A robot's forearm has a window in its side through which a fitter reaches plugs and cable clips. Close it against grinding dust with something he can take off in a minute.

Datum: the window's centre. The window is 174 mm along the arm and 64 mm high, with 12 mm corners. Round it is a milled pad, 210 x 94 mm. The pad has six M4 threads: at -95, 0 and +95 mm along the arm, 39 mm above and below the centre. A rubber gasket, 1.5 mm thick, lies between and needs even pressure. No load acts but a knock now and then. We make 3,000 robots a year, and the part must not need deburring by hand.

Pad and threads are flat and fixed, so a flat plate does the job without any fold or forming tool. It is laser-cut from 2 mm DC01 sheet, tumbled to take off the burr, and powder-coated.

The plate is 206 x 90 mm with 8 mm corners. It stays inside the pad's edge all round, so no rim sticks out to catch a hose. It overlaps the window by 16 mm at the ends and 13 mm along the sides, enough for the gasket and the screws.

Six 4.5 mm holes take M4 button-head screws. The 2 mm thickness is there for stiffness: the sheet has to press the rubber midway between screws 95 mm apart, and to stay flat in the tumbler. Whether the joint is dust-tight at mid-span needs a test.

The model, in CadQuery:

```python
"""Forearm cover. X runs along the arm and Y up its side. The window's centre is at x = 539, y = 0, and the face on the gasket at z = 0."""

import cadquery as cq

CLEARANCE = {3: 3.4, 4: 4.5, 5: 5.5, 6: 6.6, 8: 9, 10: 11, 12: 13.5, 16: 18}

result = (
    cq.Workplane("XY", origin=(539, 0, 0))
    .box(642 - 436, 90, 2, centered=(True, True, False))
    .edges("|Z")
    .fillet(8)
    .cut(
        cq.Workplane("XY", origin=(539, 0, 0))
        .rarray(95, 78, 3, 2)
        .circle(CLEARANCE[4] / 2)
        .extrude(2)
    )
)
```
